Each finger of our robot hand has a thin link that curls its outer joint. The link needs a fixed pin near the knuckle, and your part holds that pin. There are eight in a robot, so 800 a year.

Datum: the knuckle's axis, with x toward the back of the hand, z up toward the wrist and y across. The pin is a 2 × 4 mm dowel along y at x = 2, z = −5.4. The steel palm plate lies from x = 6 to 8 and has a slot 2.2 mm wide that runs from z = −0.1 to 5.1. The link occupies y = −0.1 to −1.6, and the next finger's servo begins at y = −4.5. The slot is centred at y = −2.8. At the index finger the plate ends at y = −3.5, so there the slot is open on that side.

The link pulls or pushes with up to about 70 N. It swings with the finger: the force is along z when the finger is straight, and along x in the fist, where it pulls the pin away from the plate.

Only 2.9 mm is free between the link and the next servo, so the part must be a thin blade on edge. I cut it from 2 mm structural steel S355. That leaves 0.2 mm to the link and 0.7 mm to the servo, and it can be welded to the palm plate.

A 2 × 5 mm tab fills the plate's slot and ends flush with the far face, where the weld goes. The pin is 5 mm from the plate's middle, so with the finger straight 70 N gives 350 N mm. On the tab alone that is 350/(2 × 5²/6) = 42 MPa. The fist is harder on it: the pull along x acts 7.9 mm below the tab's middle and, as the link runs beside the blade, 1.95 mm to one side. That is 70 × 7.9/(2 × 5²/6) + 70 × 1.95/(5 × 2²/6) + 70/(2 × 5) = 66 + 41 + 7 = 114 MPa, about a third of the steel's yield strength of 355 MPa. The blade also rests against the plate above and below the tab, which steadies it.

The pin's hole is reamed to 1.98 mm, so the dowel presses in and needs no head, for which there is no room. About 2 mm of steel remains round the hole, and the free corners are rounded.

The part in FreeCAD (millimetres):

```python
"""Knuckle lug."""

import math
import FreeCAD as App
import Part
from FreeCAD import Vector

FINGER_SERVO = (6, 5, 34)  # half thickness, half width along its axis, length above the axis
PRESS = 0.02
PALM_T = 2
FINGER_PIN = 2
LINK_ANCHOR = (2, -5.4)
LUG_TAB = (0, 5)


def figure(points, y):
    """A face square to y from corners (x, z) and rounded corners (x, z, radius)."""
    corners = [Vector(p[0], y, p[1]) for p in points]
    ends, arcs = [], []
    for k, p in enumerate(points):
        here = enter = leave = corners[k]
        if p[2:]:
            radius = p[2]
            back = (corners[k - 1] - here).normalize()
            on = (corners[(k + 1) % len(corners)] - here).normalize()
            half = back.getAngle(on) / 2
            enter = here + back * (radius / math.tan(half))
            leave = here + on * (radius / math.tan(half))
            middle = here + (back + on).normalize() * (radius * (1 / math.sin(half) - 1))
            arcs.append(Part.Arc(enter, middle, leave).toShape())
        else:
            arcs.append(None)
        ends.append((enter, leave))
    edges = []
    for k, arc in enumerate(arcs):
        if arc:
            edges.append(arc)
        edges.append(Part.LineSegment(ends[k][1], ends[(k + 1) % len(ends)][0]).toShape())
    return Part.Face(Part.Wire(edges))


def make_knuckle_lug():
    """About the knuckle's axis in x and z; y = 0 is the blade's middle, which lies at y = -2.8 from the datum. Its tab is welded into the palm plate, and its pin holds the link."""
    seat, (low, top), (x, z) = FINGER_SERVO[0], LUG_TAB, LINK_ANCHOR
    outline = [(seat + PALM_T, low), (seat + PALM_T, top), (seat, top), (seat, top + 2), (x + 1, top + 2, 1), (x - 3, z + 2, 3), (x - 3, z - 3, 2.9), (seat, z - 3, 3.9), (seat, low)]
    lug = figure(outline, -PALM_T / 2).extrude(Vector(0, PALM_T, 0))
    hole = Part.makeCylinder((FINGER_PIN - PRESS) / 2, 2 * PALM_T, Vector(x, -PALM_T, z), Vector(0, 1, 0))
    return lug.cut(hole)


result = make_knuckle_lug()
Part.show(result)
```
